Behind the rear bearings of a boring spindle, a lock nut and a belt pulley turn at up to 4,000 rpm. We need a part that closes the housing between bearings and pulley against belt dust. All sizes are in mm; z is 0 on the housing's rear face and runs forward.

- Housing: bore 80, six M6 threads on a 100 circle.
- The rear outer ring ends at z 11. It creeps backward slightly as the spindle warms, and mustn't be stopped.
- Turning parts, none of which may be touched: a slinger 73.4 across from z -1 to 9, the lock nut 70 across from z -15 to -1, and a collar 58 across from z -23 to -17.
- The pulley, 112 across, begins at z -23.
- No outside load acts on the part.
- Quantity: 40 a year.

Everything inside this cap turns, so it seals by narrow gaps instead of rubbing lips. A 74 mm bore leaves 0.3 mm round the slinger and 2 mm round the lock nut. At the rear, a 3 mm lip with a 58.6 mm bore overlaps the collar by 2 mm, again with 0.3 mm of gap.

These gaps stay even only if the bores are true to the spigot. I turn the cap from C45 bar and cut the spigot and labyrinth bore in one chucking.

The spigot is 8 mm long and ends 3 mm short of the outer ring, which leaves ample room for the ring's creep. The flange is 19 mm thick, so the pulley runs only 4 mm behind it. A 6 mm screw head on that face would strike the pulley, so the six M6 heads are sunk, with 6.5 mm of steel under each.

The part in FreeCAD (millimetres):

```python
"""Rear cap. z = 0 on the housing."""

import FreeCAD as App
import Part
from FreeCAD import Vector

EDGE = 0.5  # broken edge
LEAD = 1  # lead-in
SLIP = 0.04  # play of spigots and sliding fits, off the shaft
MAZE = 0.6  # labyrinth gap, on the diameter
CLEAR = {4: 4.5, 5: 5.5, 6: 6.6, 8: 9, 10: 11, 12: 13.5}
COUNTERBORE = {4: 8, 5: 9.5, 6: 11, 8: 14}
CAP_SCREW = (6, 16)
REAR_BEARING = (50, 80, 16, 1, 8.7, 19)  # 7010
REAR_OD = REAR_BEARING[1]
CAP_SCREWS, CAP_GRIP = 6, 6.5
REAR_CAP_D, REAR_CAP_T, REAR_CAP_SPIGOT, REAR_CAP_CIRCLE = 118, 19, 8, 100
REAR_CAP_BORE, REAR_CAP_WALL = 74, 3
COLLAR_D = 58
OVER = App.Placement(Vector(0, 0, 0), App.Rotation(Vector(1, 0, 0), 180))


def half_section(*corners):
    """Half the section of a turned piece. A corner is (diameter, z); a third value chamfers it."""
    ends = [Vector(corner[0] / 2, 0, corner[1]) for corner in corners]
    points = []
    for i, corner in enumerate(corners):
        p = ends[i]
        if len(corner) == 3:
            size = corner[2]
            for other in (ends[i - 1], ends[(i + 1) % len(ends)]):
                points.append(p + (other - p).normalize() * size)
        else:
            points.append(p)
    return Part.Face(Part.makePolygon(points + points[:1]))


def counterbored(d, grip, depth):
    """The hole for a cap screw whose head bears on z = 0."""
    head = Part.makeCylinder(COUNTERBORE[d] / 2, depth)
    hole = Part.makeCylinder(CLEAR[d] / 2, grip, Vector(0, 0, -grip))
    return head.fuse(hole)


def spaced(count, start=0):
    return [start + 360 * k / count for k in range(count)]


def on_circle(d, angles, z, way=App.Placement()):
    """Places on a bolt circle."""
    out = App.Placement(Vector(d / 2, 0, z), App.Rotation())
    return [App.Placement(Vector(0, 0, 0), App.Rotation(Vector(0, 0, 1), angle)) * out * way for angle in angles]


CAP_ANGLES = spaced(CAP_SCREWS, 90)

lip, floor = COLLAR_D + MAZE, REAR_CAP_WALL - REAR_CAP_T
cap = half_section(
    (lip, -REAR_CAP_T), (REAR_CAP_D, -REAR_CAP_T, LEAD), (REAR_CAP_D, 0, EDGE), (REAR_OD - SLIP, 0), (REAR_OD - SLIP, REAR_CAP_SPIGOT, EDGE),
    (REAR_CAP_BORE, REAR_CAP_SPIGOT, EDGE), (REAR_CAP_BORE, floor), (lip, floor)).revolve(Vector(0, 0, 0), Vector(0, 0, 1), 360)
seat = counterbored(CAP_SCREW[0], CAP_GRIP, REAR_CAP_T)
for place in on_circle(REAR_CAP_CIRCLE, CAP_ANGLES, -CAP_GRIP, OVER):
    cap = cap.cut(seat.transformed(place.toMatrix()))

result = cap
Part.show(result)
```
